On a tracked mower, a pair of rollers runs on an axle below each track beam. This part holds the axle's outer end; a plate on the beam's other side holds the inner end. All heights are from the axle's axis.

- Axle: 32 mm diameter, a press fit, square to the part.
- Beam: steel tube of 60 mm, its axis 46.5 mm above the axle.
- Across the machine there are 12 mm between the tube's side and the turning roller.
- The track's guide lugs pass 60 mm below the axle.
- Worst load: 5.4 kN upward, when a stone lifts only the outer roller, and 1.4 kN sideways on a bank.
- Mud, water and grit all the time.
- 600 a year.

With 12 mm between tube and roller, a 10 mm plate fits and leaves 2 mm of running room. I take S355, laser-cut and welded to the side of the tube.

The plate widens from the axle up to the tube, to 110 mm at its top edge, because the sideways load bends it most at the weld. There it is about 103 mm wide: 1,400 × 46.5 / (103 × 10²/6) = 38 N/mm², even if this plate takes the whole push. Both plates together keep the axle from tilting. Beside the hole, 39 mm of width remain, and 5.4 kN gives 14 N/mm².

The lower edge lies 28 mm below the axle, well above the guide lugs, and its corners are rounded by 20. Welding pulls the plate, so the laser cuts the axle's seat at only 31 mm, and it is reamed to the model's 32 mm afterwards, in line with the one in the inner plate. Powder coat follows, with both seats plugged, because a coated seat would spoil the press fit.

The model, in CadQuery:

```python
"""Roller hanger."""

import cadquery as cq

AXLE_D = 32
BEAM_PLATE_T = 10

plate = (
    cq.Workplane("XZ")
    .polyline([(-55, 56), (-26, -28), (26, -28), (55, 56)])
    .close()
    .extrude(BEAM_PLATE_T / 2, both=True)
    .edges("|Y").edges(">Z").fillet(5)
    .edges("|Y").edges("<Z").fillet(20)
    .faces("<Y").workplane(origin=(0, 0, 0))
    .hole(AXLE_D)
)

result = plate
```
